A toy quadcopter's rotor turns on this shaft at up to 5,200 rpm, outdoors and in wet grass. Heights are from the underside of the lower bush. The two bushes have 2.04 mm bores, are 2 mm long and end at 16.5 mm. A plastic gear hub takes the shaft from 0.2 to 8.7 mm below the datum, and a plastic propeller adapter takes it from 16.7 to 24.3 mm above. Both must hold 7 mN m without slipping, and the gear needs a definite stop. The shaft goes in from below with its gear already on. In a tumble the propeller is hit with 20 N sideways at 29.7 mm. We use 400,000 a year.

The bushes call for a 2 mm shaft, and the two hubs for 33 mm of length. Wet grass calls for stainless, so it is bright 420 wire. At this number it is sheared and headed: one blow at each end squeezes down a spigot 1.6 mm across and 4 mm long, with a 0.2 mm chamfer to start it in the hub.

The step does two jobs. The spigots are knurled afterwards to grip the plastic, and a knurl of 1.8 mm over its teeth still passes the 2.04 mm bushes. The shoulder is the gear's stop. Both ends are alike, so nobody can fit the shaft upside down.

Where the plain shaft leaves the upper bush, the tumble gives 20 × 13.2 / 0.785 = 336 MPa; at the thinner spigot the adapter round it shares the bending. That stress is about the yield of unhardened 420, so there is no margin beyond this tumble.

The part in CadQuery (millimetres):

```python
"""Rotor shaft, upright. Z = 0 is its lower end, 8.7 mm below the underside of the lower bush."""

import cadquery as cq

SHAFT_D = 2
SHAFT_LENGTH = 33
SHAFT_POINT = 0.2
SPIGOT_D = 1.6
SPIGOT_LENGTH = 4

shaft = (
    cq.Workplane("XY")
    .circle(SPIGOT_D / 2)
    .extrude(SHAFT_LENGTH)
    .faces("<Z or >Z")
    .chamfer(SHAFT_POINT)
    .union(
        cq.Workplane("XY", origin=(0, 0, SPIGOT_LENGTH))
        .circle(SHAFT_D / 2)
        .extrude(SHAFT_LENGTH - 2 * SPIGOT_LENGTH)
    )
)

result = shaft
```
